The positive end of a row of four AA cells needs a terminal that passes the current to a wire outside the bay. Distances are in mm from the bay's end wall, or from the cell's axis.

- The cell's plus cap, Ø5.1, is pushed against it with 5 N and should rest 1.2 from the wall.
- Ribs beside the cell stop a flat end at 1.8 from the wall. A cell put in backwards must not make contact.
- Grooves 0.6 wide beside the wall, 12 apart, closed at the top 5 above the axis.
- The roof starts 7.7 above the axis and is 1.6 thick, with a slot 3.6 × 1.1 at the wall. The slot's upper edge is bevelled 0.4 × 45° all round.
- A 26 AWG wire is soldered on above the roof.
- Current up to 0.8 A.
- Quantity: 50,000 a year.

Contact height is the point of this part. The 0.4 mm strip plus a 0.8 mm dimple reaches 1.2 mm, where the plus cap rests. A reversed cell's flat end is stopped at 1.8 mm and stays 0.6 mm away. The dimple's top is 3.6 mm across, inside the cap.

The plate is 11.6 × 10 mm and slides up into the grooves with 0.4 mm to spare in width. Its upper edge narrows to a 3 mm tag, which goes through the slot and folds back over the wall. The fold holds the plate in. The tag runs 4.6 mm back, long enough to stand beyond the fold, with a 1.4 mm hole that takes the stripped wire before soldering.

Nickel-plated brass C260 solders well, stays clean at the cell and bends sharply without cracking. Stamping makes outline, hole and dimple in one tool.

CAD program (CadQuery, mm):

```python
"""Plus contact. The origin is on the plate's back, which lies on the end wall, at the cell's axis; +y is up toward the roof, +z toward the cell."""

import cadquery as cq

WALL = 1.6
CELL_Z = 11.2
CRADLE_D = 14.6
CONTACT_T, CONTACT_W, CONTACT_H = 0.4, 11.6, 10
DIMPLE_D, DIMPLE_H = 3.6, 0.8
TAB_W = 3
TAG_L, TAG_HOLE_D, TAG_HOLE = 4.6, 1.4, 3  # the solder tag's reach behind the plate, its hole, and how far behind the plate the hole lies
BAY_ROOF = CELL_Z + CRADLE_D / 2 + 0.4
FOLD_Y = BAY_ROOF + WALL - CELL_Z - CONTACT_T  # where a tab's bend starts, above the cells' axis

top, t = DIMPLE_D / 2, CONTACT_T

# The plate, with its tab up to the bend
plate = (
    cq.Workplane("XY")
    .rect(CONTACT_W, CONTACT_H)
    .extrude(t)
    .edges("|Z")
    .fillet(0.5)
    .union(cq.Workplane("XY").moveTo(0, FOLD_Y / 2).rect(TAB_W, FOLD_Y).extrude(t))
)
plate = (
    plate.edges("|Z")
    .edges(cq.selectors.BoxSelector((-TAB_W, CONTACT_H / 2 - 0.1, -t), (TAB_W, CONTACT_H / 2 + 0.1, 2 * t)))
    .fillet(0.4)
)

# The dimple meets the cell's plus cap
dimple = (
    cq.Workplane("XZ")
    .polyline([(0, 0), (top + DIMPLE_H, 0), (top, DIMPLE_H), (0, DIMPLE_H)])
    .close()
    .revolve(360, (0, 0), (0, 1))
)
plate = plate.union(dimple.translate((0, 0, t))).cut(dimple)

# The tab's bend, a quarter turn to the back
bend = (
    cq.Workplane("XZ", origin=(0, FOLD_Y, 0))
    .moveTo(0, t / 2)
    .rect(TAB_W, t)
    .revolve(90, (0, -t), (-1, -t))
)

# The solder tag behind the plate
tag = (
    cq.Workplane("XZ", origin=(0, FOLD_Y + 2 * t, 0))
    .moveTo(0, -(TAG_L + t) / 2)
    .rect(TAB_W, TAG_L - t)
    .extrude(t)
    .edges("|Y")
    .edges("<Z")
    .fillet(1)
    .faces(">Y")
    .workplane(origin=(0, 0, -TAG_HOLE))
    .hole(TAG_HOLE_D)
)

result = plate.union(bend).union(tag)
```
